An owner must be able to free the drive of a pool cleaner with wet hands, and this part is what holds it in. Heights are from the top of the body's neck, 65 mm across, which the part also clamps down. The fixed tube inside the neck has a 60 mm outside thread of pitch 3, with three turns from 4.8 mm up, and a small lug at 1.4 mm that reaches 29.8 mm from the axis.

The drive's washer, 50 mm across, tops out at 32.4 mm at its rim, from where its face falls at 6° toward the axis. It needs 0.7 mm of float and brings up to 100 N of hose pull. Under it lie the pipe's flange, 57.4 mm across, and a bush of 57.8 mm, which this part must pass over. A 39 mm pipe turns inside, up to 61 mm. A free wheel snaps on from above: its six barbs close to 55.3 mm diameter, with catch faces at 39.3 mm, and its hub runs on a 44.6 mm bore from 58 mm up. It must not work loose. Sun, chlorine; 30,000 a year.

I put grip, thread, thrust face and both bearings on one moulding of UV-stabilised PP. It bulges to 68.4 mm, with six finger scallops for wet hands.

Two turns of shallow thread hold it. They overlap the tube's by 0.65 mm, about 240 mm², so 100 N gives 0.4 MPa. PP can swell the 3% that lets this thread strip off a plain core, once the outside slides have opened.

The race lies at 33.1 mm, which gives the 0.7 mm of float. Its bearing ring has 630 mm², or 0.16 MPa. Above it a 39.6 mm bore steadies the pipe.

For the wheel there is a bead of 56.6 mm on a 53 mm neck. The barbs snap 0.65 mm behind it and run there, while a sleeve, 44 mm across at that height, guides the hub. Five pips inside the mouth, 15° apart, ratchet past the tube's lug with about 0.4 mm of overlap. Over those 60° the collar locks within 15° of where it comes tight, so it can slacken by 0.13 mm at most.

CAD program (CadQuery, mm):

```python
"""Collar. Z = 0 is the top of the body's neck; a station is the height above it plus NECK_END."""

import math
import cadquery as cq

FLANGE_SLOPE = math.tan(math.radians(6))  # of the race, to match the washer's dished face
STRIP_DRAFT = math.tan(math.radians(1.1))  # of bores whose thread strips off the core
LEAD, THREAD_DEPTH, RIDGE = 3, 1, (1.9, 0.7)
THREAD_GAP = 0.35  # between a crest and the root that it faces
CHASSIS_END = 300
COLLAR_THREAD, COLLAR_THREAD_AT = 60, 278.8
CLICK_AT, CLICK_ANGLE, CLICK_R, CLICKS, CLICK_PITCH = 275.4, -90, (1.5, 0.9), 5, 15
NECK_END = 274
NECK_R = 32.5
WASHER_R = 25
WASHER_T = 2.4
BUSH_T = 1.5
THRUST_AT, THRUST_R, THRUST_T = CHASSIS_END + BUSH_T, 28.7, 2.5
END_FLOAT = 0.7
RACE = THRUST_AT + THRUST_T + WASHER_T + END_FLOAT  # the collar's face that takes the hose's pull
JOURNAL_R = 19.5
COLLAR_BULGE, COLLAR_SHOULDER, COLLAR_END, COLLAR_SLEEVE_R = (292, 34.2), 309.5, 335, 22.2
COLLAR_NECK_R, COLLAR_BEAD_R, COLLAR_BEAD = 26.5, 28.3, (313.6, 316.6)
SCALLOPS, COLLAR_LINE = 6, 307  # the station of the groove into which they run out
WHEEL_HUB_R = 31.2


def ridge(root, crest, low, turns):
    """The turns of a right-hand thread's ridge from radius root to radius crest, whose middle starts at height low."""
    foot = root + math.copysign(0.4, root - crest)
    helix = cq.Workplane(obj=cq.Wire.makeHelix(LEAD, LEAD, crest)).rotate((0, 0, 0), (0, 0, 1), 180)
    turn = (
        cq.Workplane("XZ")
        .polyline([(-foot, -RIDGE[0] / 2), (-root, -RIDGE[0] / 2), (-crest, -RIDGE[1] / 2), (-crest, RIDGE[1] / 2),
                   (-root, RIDGE[0] / 2), (-foot, RIDGE[0] / 2)])
        .close()
        .sweep(helix, isFrenet=True, clean=False)
        .val()
    )
    return cq.Workplane().newObject([turn.moved(cq.Location((0, 0, low + k * LEAD))) for k in range(turns)])


def inside_thread(diameter, low, side):
    """The mate of an outside thread that starts at low; drawn tight, it bears on the flank of that side."""
    crest = diameter / 2 - THREAD_DEPTH - 0.1 + THREAD_GAP
    flank = (sum(RIDGE) - (RIDGE[0] - RIDGE[1]) * THREAD_GAP / THREAD_DEPTH) / 2 + 0.02
    return ridge(crest + THREAD_DEPTH, crest, low + side * flank, 2)


def dished(radius, start):
    """How far the swivel's cones rise from the radius start to that radius."""
    return (radius - start) * FLANGE_SLOPE


(belly, bulge), (bead_low, bead_top), thread = COLLAR_BULGE, COLLAR_BEAD, COLLAR_THREAD / 2
bore, mouth, rim = JOURNAL_R + 0.3, thread + 0.32, WHEEL_HUB_R - 0.2
at = lambda r, s: (r, s - NECK_END)
collar = (
    cq.Workplane("XZ")
    .moveTo(*at(NECK_R - 0.3, NECK_END))
    .threePointArc(at(bulge - 0.7, belly - 9), at(bulge, belly))
    .threePointArc(at(bulge - 0.9, belly + 8), at(rim + 0.5, COLLAR_LINE - 0.7))
    .polyline([at(*p) for p in [(rim - 0.6, COLLAR_LINE - 0.2), (rim - 0.6, COLLAR_LINE + 0.3),
                                (rim, COLLAR_LINE + 0.7), (rim - 0.1, COLLAR_SHOULDER - 0.4),
                                (COLLAR_NECK_R, COLLAR_SHOULDER), (COLLAR_NECK_R, bead_low), (COLLAR_BEAD_R - 0.3, bead_low),
                                (COLLAR_BEAD_R, bead_low + 0.5), (COLLAR_BEAD_R, bead_low + 1.3),
                                (COLLAR_NECK_R + 0.3, bead_top),
                                # sleeve, race and thread
                                (COLLAR_NECK_R - 2, bead_top), (COLLAR_NECK_R - 2.3, COLLAR_SHOULDER),
                                (COLLAR_SLEEVE_R, COLLAR_SHOULDER), (COLLAR_SLEEVE_R - 0.25, COLLAR_END - 0.5),
                                (COLLAR_SLEEVE_R - 0.7, COLLAR_END), (bore, COLLAR_END), (bore + 0.3, RACE),
                                (bore + 0.8, RACE - dished(WASHER_R, bore + 0.8)),
                                (THRUST_R - 1.5, RACE + dished(THRUST_R - 1.5, WASHER_R)), (THRUST_R + 0.7, RACE - 2.6),
                                (mouth - (belly - NECK_END) * STRIP_DRAFT, belly), (mouth, NECK_END + 0.4),
                                (mouth + 0.4, NECK_END)]], includeCurrent=True)
    .close()
    .revolve(360, (0, 0, 0), (0, 1, 0))
)
collar = collar.union(inside_thread(COLLAR_THREAD, COLLAR_THREAD_AT - NECK_END, -1))

turns = [(k - (CLICKS - 1) / 2) * CLICK_PITCH for k in range(CLICKS)]
clicks = [(mouth * math.cos(math.radians(CLICK_ANGLE + a)), mouth * math.sin(math.radians(CLICK_ANGLE + a)),
           CLICK_AT - NECK_END + LEAD * a / 360) for a in turns]
collar = collar.union(cq.Workplane().pushPoints(clicks).sphere(CLICK_R[1]))

# finger scallops, which run out toward the wheel
thumb = (
    cq.Workplane()
    .circle(9)
    .extrude(8.2)
    .union(cq.Workplane().sphere(9, angle2=0))
    .rotate((0, 0, 0), (0, 1, 0), -7)
    .translate((bulge + 6.6, 0, belly + 8 - NECK_END))
)
for k in range(SCALLOPS):
    collar = collar.cut(thumb.rotate((0, 0, 0), (0, 0, 1), 24 + k * 360 / SCALLOPS))

result = collar
```
